- Protects three motor leads where they cross the hinge of a folding drone arm.
- Datum: axis of the metal socket's 20 mm bore, directly above the hinge pin; x outward.
- The steel hinge pin is 6 mm, lies across, 4.5 mm below the bore's axis, and must stay free to turn and be pulled out.
- The bore ends in a sharp shoulder at x 19, where a tube of 28.4 mm bore begins.
- Inboard of the pin's axis the socket is split into two prongs 14 mm apart.
- Leads: 3.3 mm each, side by side at 3.5 mm pitch. Their centre line should bend about the pin at a radius of about 10 mm.
- The arm folds down 90°, by hand, a few times a day.
- No load but the leads' pull. Dust and some moisture.
- 1,200 a year.

The leads need a smooth saddle over a bare steel pin and a lining in a metal bore. One printed PA12 piece does both, and its shape would need an awkward mould.

The saddle has a radius of 8.3 mm about the pin. With half a lead, 1.65 mm, on top, the centre line runs at just under 10 mm. It is 13 mm wide, which carries three leads, 10.3 mm across, and clears the prongs by 0.5 mm a side. The pin passes through a 6.5 mm hole.

The lining is 19.7 mm outside with a wall of about 1 mm. It runs 1 mm past the shoulder, so the leads never touch that edge. It is glued into the bore, which keeps the saddle's hole in line when the pin is pulled out.

A wedge joins saddle and lining. The piece is printed standing on its outer end, and the wedge then leans at about 45°, which needs no support.

The part in CadQuery (millimetres):

```python
"""Socket liner. Lines the socket's bore; its saddle covers the pivot pin."""

import math
import cadquery as cq

PIVOT_D = 6
PIVOT_DROP = 4.5
TOE_SLOT = 14  # between the socket's two prongs, which swing past the leads
LINER_WALL = 1
LINER_FROM = 4.5
LEAD_D, LEAD_BEND = 3.3, 10  # the phase leads fold over a saddle on the pivot pin
ARM_FROM = 19
SOCKET_BORE = 20


def polar(r, angle):
    """x and y of the point r along that direction."""
    return r * math.cos(math.radians(angle)), r * math.sin(math.radians(angle))


r = LEAD_BEND - LEAD_D / 2 - 0.05
half_width = TOE_SLOT / 2 - 0.5
pivot = cq.Workplane("XZ", origin=(0, 0, -PIVOT_DROP))

saddle = (
    pivot.circle(r)
    .extrude(half_width, both=True)
    .union(
        pivot.polyline([(0, -r), (ARM_FROM, -r), polar(r, 60)])
        .close()
        .extrude(half_width, both=True)
    )
    .cut(pivot.circle(PIVOT_D / 2 + 0.25).extrude(TOE_SLOT, both=True))
)
ring = (
    cq.Workplane("YZ", origin=(LINER_FROM, 0, 0))
    .circle((SOCKET_BORE + 1) / 2)
    .circle((SOCKET_BORE - 2.4 * LINER_WALL) / 2)
    .extrude(ARM_FROM + 1 - LINER_FROM)
)
envelope = (
    cq.Workplane("YZ", origin=(-r - 1, 0, 0))
    .circle((SOCKET_BORE - 0.3) / 2)
    .extrude(2 * ARM_FROM)
)

result = saddle.union(ring).intersect(envelope)
```
